Closing the back of a servo motor's encoder cover, this part meets coolant spray and the odd knock when the motor is set down on its end. The cover's rim is a 114 mm circle with three ears of 5.5 mm radius, centred on a 117 mm circle, 120° apart, each with an M4 thread 13 mm deep. An O-ring of 105 x 2 mm lies in a groove 1.55 mm deep in that rim and must be pressed flat all round. Cables end just under the rim, so nothing may reach inward, and nothing should stand out behind to be sheared off; 1,500 a year.

Since the O-ring's groove is in the rim, the lid can be a plain flat plate. That suits laser cutting in 5052-H32, with no tool and nothing to machine on its sealing face.

The outline follows the rim and its three ears, so no edge overhangs to catch a sling. The thickness is 4.76 mm: the screws stand about 100 mm apart, and the plate has to hold the O-ring down between them as well as take knocks.

It also leaves depth for countersinks. They are 9.2 mm across and keep the M4 heads just below the surface, with 2.4 mm of straight hole beneath them. Paint covers the outside, while the sealing face stays bare so that lid and cover touch metal on metal.

The part in build123d (millimetres):

```python
"""Encoder lid."""

import math
from build123d import *

CLEARANCE = {2.5: 2.9, 3: 3.4, 4: 4.5, 5: 5.5, 8: 9}  # ISO 273, medium
COVER_L = 65
COVER_D, COVER_DRAFT = 116.5, 1
RIB_COUNT, RIB_CIRCLE, RIB_R, RIB_BLEND = 3, 117, 6.6, 3
COVER_SCREW = 4
LID_T = 4.76
SINK_D = 9.2


def polar(r, angle):
    return r * math.cos(math.radians(angle)), r * math.sin(math.radians(angle))


def circle_of(d, count, start=0):
    return [polar(d / 2, start + k * 360 / count) for k in range(count)]


def tan(angle):
    return math.tan(math.radians(angle))


def at_level(z, spots):
    return [(x, y, z) for x, y in spots]


RIBS = circle_of(RIB_CIRCLE, RIB_COUNT, 30)


def cover_outline(z):
    """The encoder housing's section with its three screw ribs, z behind its foot."""
    less = z * tan(COVER_DRAFT)
    with BuildSketch() as outline:
        Circle(COVER_D / 2 - less)
        with Locations(*RIBS):
            Circle(RIB_R - less)
        fillet([v for v in outline.vertices() if any(abs(math.dist((v.X, v.Y), rib) - RIB_R + less) < 0.01 for rib in RIBS) and abs(math.hypot(v.X, v.Y) - COVER_D / 2 + less) < 0.01], RIB_BLEND + less)
    return outline.sketch


with BuildPart() as lid:
    extrude(cover_outline(COVER_L), amount=LID_T)
    with Locations(*at_level(LID_T, RIBS)):
        CounterSinkHole(CLEARANCE[COVER_SCREW] / 2, SINK_D / 2, LID_T, 90)

result = lid.part
```
